Two of these carry the front panel of a wall air conditioner, which swings up for cleaning. Positions are from the hinge axis with the panel shut.

- The frame's pin is 7 mm across, with level flats 4.6 mm apart.
- The arm swings in a frame slot 4.3 mm wide at the axis, which widens forward to 5.05 mm at 36 mm in front of it. The brackets beside the slot are 10.6 mm wide over all, and their underside, 30 mm in front of the axis, is 6.7 mm below it. The frame's top face, 36 mm in front of the axis, is about 1 mm above it.
- The panel's inner face is an arc of 756 mm radius, centred 689.5 mm behind and 125 mm below the axis.
- The panel must stay up by itself at 80° and stop at 95°. Only there may it come off, by a forward pull without tools.
- The panel weighs about 0.6 kg, with its centre 125 mm in front of the axis at 80°.
- 400,000 a year.

One HIPS moulding does four jobs: hinge, prop, stop and release.

The arm is 4 mm thick in the 4.3 mm slot. Its eye is 7.3 mm wide and opens through a 4.3 mm neck. The neck lines up with the pin's flats only at 95°, and the 0.3 mm squeeze there makes it snap.

For the prop, a tongue 2.4 mm thick is cut free in the arm and carries a conical pip 2.1 mm high, 36 mm from the axis. It is pressed in while it passes the slot and springs out above the frame at 80°. The slot is 5.05 mm wide there, so tongue and pip, 4.5 mm together, can pass, and the pip is pressed in by 2.1 - (5.05 - 4) / 2 = 1.6 mm. With a modulus of 2000 MPa the tongue, 18 mm wide and 23.6 mm long up to the pip, then pushes back with 15 N. The panel loads each pip with 0.6 × 9.81 × 125 / 2 / 36 = 10 N. Pushing the pip back in over its 40° flank takes 15 / tan 40° = about 18 N even without friction. The tongue reaches about 20 MPa as it passes, about where HIPS yields, so its life needs a test.

Lugs on both sides meet the brackets' underside at 95°. A curved foot, 14 mm wide, follows the panel's inner face and is welded to it.

The part in CadQuery (millimetres):

```python
"""Hinge arm. About the hinge, with the panel shut. Its keyhole snaps off the flatted pin only at the open stop, pulled forward."""

import math
import cadquery as cq

WALL = 2.6
DRAFT = 0.6
BROW = (-185, 276.5)
NOSE = (-194, 160)
HINGE = (-125, 285)
PIN_D = 7
PIN_FLATS = 4.6
PANEL_PROP = 80
PANEL_OPEN = 95
ARM_T = 4
BRACKET_Z = 278
PIP_R = 36
PIP_H = 2.1
DETENT_Y, DETENT_Z, DETENT_T, DETENT_GAP = (-19, -1), (-11, -39), 2.4, 1.5  # from the hinge
LEFT = (-1, 0, 0)


def polar(point, length, angle):
    return point[0] + length * math.cos(math.radians(angle)), point[1] + length * math.sin(math.radians(angle))


def box(x0, x1, y0, y1, z0, z1):
    size = abs(x1 - x0), abs(y1 - y0), abs(z1 - z0)
    return cq.Workplane().box(*size, centered=False).translate((min(x0, x1), min(y0, y1), min(z0, z1)))


def side(x=0):
    """A workplane across the hinge axis."""
    return cq.Workplane("YZ", origin=(x, 0, 0))


def on_arc(radius, z):
    """The point at height z on the front of a circle about the brow arc's centre."""
    return centre[0] - math.sqrt(radius**2 - (z - centre[1]) ** 2), z


# the brow arc leaves the nose straight up
BROW_RADIUS = ((BROW[0] - NOSE[0]) ** 2 + (BROW[1] - NOSE[1]) ** 2) / (2 * (BROW[0] - NOSE[0]))
PIP = polar((0, 0), PIP_R, PANEL_PROP + 173.8)  # on a springy tongue: it snaps out of the slot and props the open panel
ARM = [(-38, -27), (-65, -27), (-60, -12), (-49, -7.4), (-35, -0.5), (-15, 4.8), (0, 7.4), (7.4, 0), (16, -24), (16, -36), (4, -44), (-24, -44)]

centre = (NOSE[0] + BROW_RADIUS - HINGE[0], NOSE[1] - HINGE[1])
inner = BROW_RADIUS - WALL
(y0, y1), (root, tip) = DETENT_Y, DETENT_Z

keyway = (
    side(-ARM_T)
    .rect(20, PIN_FLATS - 0.3, centered=(False, True))
    .extrude(2 * ARM_T)
    .rotate((0, 0, 0), (1, 0, 0), PANEL_OPEN)
)
arm = (
    side(-ARM_T / 2).polyline(ARM).close().extrude(ARM_T)
    .union(side(-ARM_T / 2).circle(7.5).extrude(ARM_T))
    .intersect(side(-ARM_T).center(*centre).circle(inner - 1).extrude(2 * ARM_T))
    .cut(side(-ARM_T).circle(PIN_D / 2 + 0.15).extrude(2 * ARM_T))
    .cut(keyway)
    .cut(box(-ARM_T, ARM_T, y0 - DETENT_GAP, y1 + DETENT_GAP, root, tip - DETENT_GAP))
    .union(box(-ARM_T / 2, DETENT_T - ARM_T / 2, y0, y1, root, tip))
)

pip = cq.Solid.makeCone(
    7.5 / 2,
    7.5 / 2 - PIP_H * math.tan(math.radians(40)),
    PIP_H,
    cq.Vector(-ARM_T / 2, *PIP),
    cq.Vector(*LEFT),
)

# the foot that is welded to the panel
foot = (
    side()
    .moveTo(*on_arc(inner, -39))
    .threePointArc(on_arc(inner, -25), on_arc(inner, -11))
    .lineTo(*on_arc(inner - WALL, -11))
    .threePointArc(on_arc(inner - WALL, -25), on_arc(inner - WALL, -39))
    .close()
    .extrude(7, both=True, taper=DRAFT)
)

# stop lugs, which meet the brackets from below
lugs = (
    side()
    .center(-30.5, BRACKET_Z + 0.3 - HINGE[1] - 2)
    .rect(9, 4)
    .extrude(6, both=True, taper=DRAFT)
    .rotate((0, 0, 0), (1, 0, 0), PANEL_OPEN)
)

result = arm.union(cq.Workplane(obj=pip)).union(foot).union(lugs)
```
